Inside a robot's forearm, a hollow shaft carries one wrist drive from the gears at the rear to a reducer at the front. Positions run forward from the rear face of its ball bearing.

- Gear wheel: bore 50 mm, keyed, from -24 to 0 mm, against the bearing; it must be removable to the rear.
- Bearing: 50 x 80 x 16 mm, from 0 to 16 mm.
- Two lip seals for a 56 mm shaft, at 18 to 26 and 728 to 736 mm, with oil to the rear of the first and in front of the second.
- Reducer's input gear: bore 50 mm, keyed, from 759 to 815 mm. It carries the front end.
- A 40 mm shaft turns inside, at another speed. Its lip seal sits in the gear wheel, from -37 to -30 mm; the hollow shaft must end in front of that.
- 43 N m peak, 2420 rpm.
- The shaft is pushed in from the rear through both seals, keys fitted.

Forty a year.

A tube of 56 mm outside and 42 mm inside leaves 1 mm all round the inner shaft. At 43 N m its body sees about 2 MPa, so speed matters more. Over 750 mm between supports it would whirl near 15,000 rpm, six times its working speed.

The material is 42CrMo4, turned at both ends. Lips rub at 7 m/s, so the 56 mm body is induction-hardened and ground. Its rear shoulder bears on the bearing, and a circlip holds the wheel against the other side.

The ends are 50 mm across. Low keys, 8 mm wide and 5 mm high in seats 3 mm deep, reach a radius of 27.3 mm at their top corners, 0.7 mm below the body's surface. A free lip stands some 0.3 to 0.7 mm below it too, so the keys pass with 0.4 mm to spare at best: their top edges must be rounded and greased, and the shaft kept central. A 20° cone at the body's front end then lifts each lip onto it.

The weak spot is the wall under the key seats: 1 mm. The key's force is only 43 / 0.025 = 1.7 kN, but the seats must not be cut deeper.

The part in FreeCAD (millimetres):

```python
"""A4 tube: the hollow shaft, with z running forward. The rear face of its ball bearing is at z = -135."""

import math

import FreeCAD as App
import Part
from FreeCAD import Vector

LEAD = 0.8  # lead-in chamfer of seats and spigots
SEAL_RAMP = 20  # degrees, the cone that leads a lip onto its shaft
PLAY = 0.04  # comes off a spigot or shaft that slides into its seat
TIGHT = 0.011  # goes onto a shaft in a bearing (k5), and comes off a bearing's seat (N7)
KEYS = {16: (5, 5, 3), 17: (5, 5, 3), 20: (6, 6, 3.5), 32: (10, 8, 5), 30: (6, 4, 2.5), 35: (6, 4, 2.5), 50: (8, 5, 3)}  # DIN 6885 by shaft: wide, high, seat depth; the tubes take low keys, which pass under the lips of their seals
CIRCLIPS = {30: (1.5, 28.6, 1.6, 5), 35: (1.5, 33, 1.6, 5.6), 50: (2, 47, 2.15, 6.9)}  # DIN 471 by shaft: thick, groove diameter, groove width, lug


def tan(angle):
    return math.tan(math.radians(angle))


def turned(profile):
    """A profile of (radius, z) revolved about the z axis."""
    points = [Vector(r, 0, z) for r, z in profile]
    face = Part.Face(Part.makePolygon(points + points[:1]))
    return face.revolve(Vector(0, 0, 0), Vector(0, 0, 1), 360)


def key_seat(shaft, z, length):
    """A round-ended seat on the +x side of a shaft that lies along z."""
    wide, high, depth = KEYS[shaft]
    x = shaft / 2 - depth
    r = wide / 2
    end = (length - wide) / 2
    a, b = Vector(x, r, z - end), Vector(x, r, z + end)
    c, d = Vector(x, -r, z + end), Vector(x, -r, z - end)
    outline = Part.Wire([
        Part.LineSegment(a, b).toShape(),
        Part.Arc(b, Vector(x, 0, z + end + r), c).toShape(),
        Part.LineSegment(c, d).toShape(),
        Part.Arc(d, Vector(x, 0, z - end - r), a).toShape(),
    ])
    return Part.Face(outline).extrude(Vector(high, 0, 0))


def plain_ring(inside, outside, z0, z1):
    outer = Part.makeCylinder(outside / 2, z1 - z0, Vector(0, 0, z0))
    return outer.cut(Part.makeCylinder(inside / 2, z1 - z0, Vector(0, 0, z0)))


BULKHEAD = (-135, -111)  # carries the A4 bearing
A4_OUT_X = 700
A4_BEARING = (50, 80, 16)
A4_GEAR_X = -172
END_PLAY = 1  # between a long shaft and what it slides into
A4_CLIP_X = A4_GEAR_X + 13


def shaft_profile(bore, z0, *stretches, lead=LEAD):
    """A shaft or tube from z0 on, by its stretches of (diameter, to z), with a lead-in at each end."""
    starts = [z0, *(z for _, z in stretches)]
    steps = [(d / 2, z) for (d, end), start in zip(stretches, starts) for z in (start, end)]
    (a, _), *between, (b, z1) = steps
    return [(bore / 2, z0), (a - lead, z0), (a, z0 + lead), *between, (b, z1 - lead), (b - lead, z1), (bore / 2, z1)]


def ramped(profile):
    """The step down to a tube's last stretch as a cone, which leads the seals' lips up."""
    *before, (land, z), seat = profile[:-3]
    return [*before, (land, z - (land - seat[0]) / tan(SEAL_RAMP)), seat, *profile[-3:]]


def clip_groove(shaft, face):
    """Diameter, from and to."""
    _, groove, wide, _ = CIRCLIPS[shaft]
    return groove, face - wide, face


A4_INPUT = (A4_OUT_X - 76, A4_OUT_X - 20)
A4_TUBE_D = 56
A4_TUBE_BORE = 42
A4_TUBE = ramped(shaft_profile(A4_TUBE_BORE, A4_CLIP_X - 5, (50 - PLAY, BULKHEAD[0]), (50 + TIGHT, BULKHEAD[0] + A4_BEARING[2]), (A4_TUBE_D, A4_INPUT[0] - END_PLAY), (50 - PLAY, A4_INPUT[1] - 10)))
A4_GROOVE = clip_groove(50, A4_CLIP_X)
A4_TUBE_KEYS = [key_seat(50, A4_CLIP_X + 12, 18), key_seat(50, A4_INPUT[0] + 22, 28)]


def make_a4_tube():
    tube = turned(A4_TUBE)
    tube = tube.cut(plain_ring(A4_GROOVE[0], A4_TUBE_D, *A4_GROOVE[1:]))
    for seat in A4_TUBE_KEYS:
        tube = tube.cut(seat)
    return tube.removeSplitter()


result = make_a4_tube()
Part.show(result)
```
